The right side panel of a robot ends 140 mm above the floor. Close the gap from there down to 100 mm, where the front and back skins end, and fix the panel's foot to the chassis.

Sizes are from the robot's middle and the floor. At its lower edge the panel's outside is an arc of about 374 mm radius, 279 mm out at the middle, and about 205 mm out at its ends, 224 mm ahead and 221 mm behind. The panel is 3 mm ABS. The front and back skins meet this piece 191 mm out. The front skin runs on behind it to about 201 mm out, and needs that room.

The chassis plate's top is 117 mm high. It has slots for M4 screws from below, 232 mm out, 80 mm ahead and 80 mm behind. Shoes, mops and trolley wheels will hit this piece more than any other. The panel comes off for repair. 200 a year.

This piece takes the kicks and carries the panel's foot, so it should be tough and in one length. Sintered PA12 is both, and forms the inward lugs and lip without a tool. It is painted.

The outside follows the panel's arc and draws in by 7.5 mm towards the floor. The wall is about 3.4 mm at the bottom edge and thicker above, but only 2.5 mm where it turns in at the front and rear ends. A lip rises 12 mm behind the panel, from 180 mm ahead to 180 mm behind, with 0.2 mm for glue; a kick on the panel's foot then spreads along the whole joint.

Two lugs, 18 mm wide and 12 mm high, stand on the chassis plate over its slots. Each has a hole for a heat-set M4 insert, so the panel can be unscrewed from below many times. A 0.3 mm gap under the panel's edge takes up trimming errors.

CAD program (CadQuery, mm):

```python
"""Right hem rail."""

import math
import cadquery as cq

WALL = 3  # formed ABS
BOND = 0.2  # elastic glue line
GAP = 0.3
FLARE = 0.15  # slope of a forming tool beyond the trim line
HEM_Z = 100
RED_Z = 140
SEAM = [(60, 193), (140, 191), (250, 186), (350, 183), (450, 179), (550, 169), (620, 156), (690, 134), (760, 115), (850, 109), (930, 108), (1000, 116), (1090, 128)]
SIDE = [(70, 208, -224, 281, 0, 207, 222), (140, 206, -224, 279, 0, 205, 221), (250, 202, -224, 274, 0, 202, 215), (350, 198, -224, 266, -5, 199, 200), (450, 193, -223, 254, -15, 195, 176), (550, 183, -223, 238, -30, 188, 143), (620, 171, -222, 222, -45, 178, 113), (690, 150, -222, 198, -62, 162, 82), (760, 131, -222, 165, -78, 146, 60), (850, 125, -222, 155, -80, 142, 56), (960, 129, -210, 153, -80, 142, 56), (1090, 137, -196, 153, -80, 145, 56)]
OUTLINE_X, SIDE_EDGE_R = 150, 7
HEM_TAPER, HEM_ENDS = 8, (-224, 220)
RIB_H = 12
LUG_W = 18
CHASSIS_Z = 112
CHASSIS_T = 5
CHASSIS_TOP = CHASSIS_Z + CHASSIS_T
SIDE_HEM = [(232, -80), (232, 80)]
INSERT_L = {3: 5, 4: 8, 5: 8}


def eased(table, z):
    """The row of a table at height z, on curves that pass through its rows and never overshoot them."""
    k = sum(r[0] <= z for r in table[1:-1])
    rate = lambda j, i: (table[j + 1][i] - table[j][i]) / (table[j + 1][0] - table[j][0])

    def slope(j, i):
        p, q = rate(max(j - 1, 0), i), rate(min(j, len(table) - 2), i)
        return 2 * p * q / (p + q) if p * q > 0 else 0

    h = table[k + 1][0] - table[k][0]
    t = (z - table[k][0]) / h
    return [(1 + 2 * t) * (1 - t) ** 2 * table[k][i] + t * (1 - t) ** 2 * h * slope(k, i) + t * t * (3 - 2 * t) * table[k + 1][i] + t * t * (t - 1) * h * slope(k + 1, i) for i in range(1, len(table[0]))]


def spaced(a, b, count):
    return [a + (b - a) * k / (count - 1) for k in range(count)]


def slab(x, y, z):
    return cq.Workplane(origin=(x[0], y[0], z[0])).box(x[1] - x[0], y[1] - y[0], z[1] - z[0], centered=False)


def longer(a, m, b, extra):
    """Start, middle and end of the level arc through a, m and b, carried on at both ends."""
    arc = cq.Edge.makeThreePointArc(a, m, b)
    centre = arc.arcCenter()
    angle = math.copysign(extra / arc.radius(), (a - m).cross(m - b).z)

    def turned(p, t):
        v = p - centre
        return centre + cq.Vector(v.x * math.cos(t) - v.y * math.sin(t), v.x * math.sin(t) + v.y * math.cos(t), v.z)

    return turned(a, -angle), arc.positionAt(0.5), turned(b, angle)


def bulge(arcs, inset, inward, depth):
    """A solid lofted through level arcs, moved in by inset square to its skin, and closed by drafted sides and a flat back at depth along inward."""
    inward = cq.Vector(*inward)
    wires = []
    for k, row in enumerate(arcs):
        centre = cq.Edge.makeThreePointArc(*row).arcCenter()
        radial = [(p - centre).normalized() for p in row]
        rise = [b - a for a, b in zip(arcs[max(k - 1, 0)], arcs[min(k + 1, len(arcs) - 1)])]
        lean = [math.atan2(-d.dot(r), d.z) for d, r in zip(rise, radial)]
        drop = inset * math.sin(lean[1])
        a, m, b = [p - r * ((inset - drop * math.sin(t)) / math.cos(t)) - cq.Vector(0, 0, drop) for p, r, t in zip(row, radial, lean)]
        c, d = [p + (inward + (p - q).normalized() * FLARE) * (depth - p.dot(inward)) for p, q in ((b, a), (a, b))]
        wires.append(cq.Wire.assembleEdges([cq.Edge.makeThreePointArc(a, m, b), cq.Edge.makeLine(b, c), cq.Edge.makeLine(c, d), cq.Edge.makeLine(d, a)]))
    return cq.Workplane(obj=cq.Solid.makeLoft(wires))


def between_seams():
    """All that lies between the left and the right seam."""
    left = [(eased(SEAM, z)[0], z) for z in spaced(SEAM[0][0], SEAM[-1][0], 22)]
    right = [(-x, z) for x, z in reversed(left)]
    return cq.Workplane("XZ").spline(left).lineTo(*right[0]).spline(right).close().extrude(400, both=True)


def side_arc(z):
    row = eased(SIDE, z)
    return [cq.Vector(row[i], row[i + 1], z) for i in (0, 2, 4)]


def flank_body(inset=0.0):
    return bulge([longer(*side_arc(z), 30) for z in spaced(SIDE[0][0], SIDE[-1][0], 32)], inset, (-1, 0, 0), -60)


def insert_holes(z, points, thread):
    """Flat-bottomed holes that run up from height z."""
    return cq.Workplane(origin=(0, 0, z)).pushPoints(points).circle((thread + 1) / 2).extrude(INSERT_L[thread] + 2)


def hem_plan(z, crown_inset, end_inset):
    arc = cq.Edge.makeThreePointArc(*side_arc(RED_Z))
    centre = arc.arcCenter()
    plan = (
        cq.Sketch()
        .push([(centre.x, centre.y)])
        .circle(arc.radius() - crown_inset)
        .reset()
        .push([(OUTLINE_X + 100, sum(HEM_ENDS) / 2)])
        .rect(200, HEM_ENDS[1] - HEM_ENDS[0] - 2 * end_inset, mode="i")
        .reset()
        .clean()
        .vertices(cq.selectors.BoxSelector((OUTLINE_X + 1, -400, -1), (240, 400, 1)))
        .fillet(SIDE_EDGE_R - end_inset)
        .reset()
    )
    return plan.faces().val().outerWire().moved(cq.Location((0, 0, z)))


def hem_loft(*plans):
    return cq.Workplane(obj=cq.Solid.makeLoft(list(plans), True))


def make_left_hem_rail():
    outside = hem_loft(hem_plan(HEM_Z, HEM_TAPER, 0), hem_plan(RED_Z - GAP, 0.5, 0))
    lip = flank_body(WALL + BOND).intersect(slab((200, 400), (-180, 180), (RED_Z - 2, RED_Z + RIB_H)))
    inside = hem_loft(hem_plan(HEM_Z - 1, HEM_TAPER + 3.5, 2.5), hem_plan(RED_Z + RIB_H + 1, 6.5, 2.5))
    rail = outside.union(lip).cut(inside).cut(between_seams())
    for x, y in SIDE_HEM:  # lugs
        rail = rail.union(outside.intersect(slab((x - LUG_W / 2, 264), (y - LUG_W / 2, y + LUG_W / 2), (CHASSIS_TOP, CHASSIS_TOP + RIB_H))))
    return rail.cut(insert_holes(CHASSIS_TOP, SIDE_HEM, 4))


result = make_left_hem_rail().mirror("YZ")
```
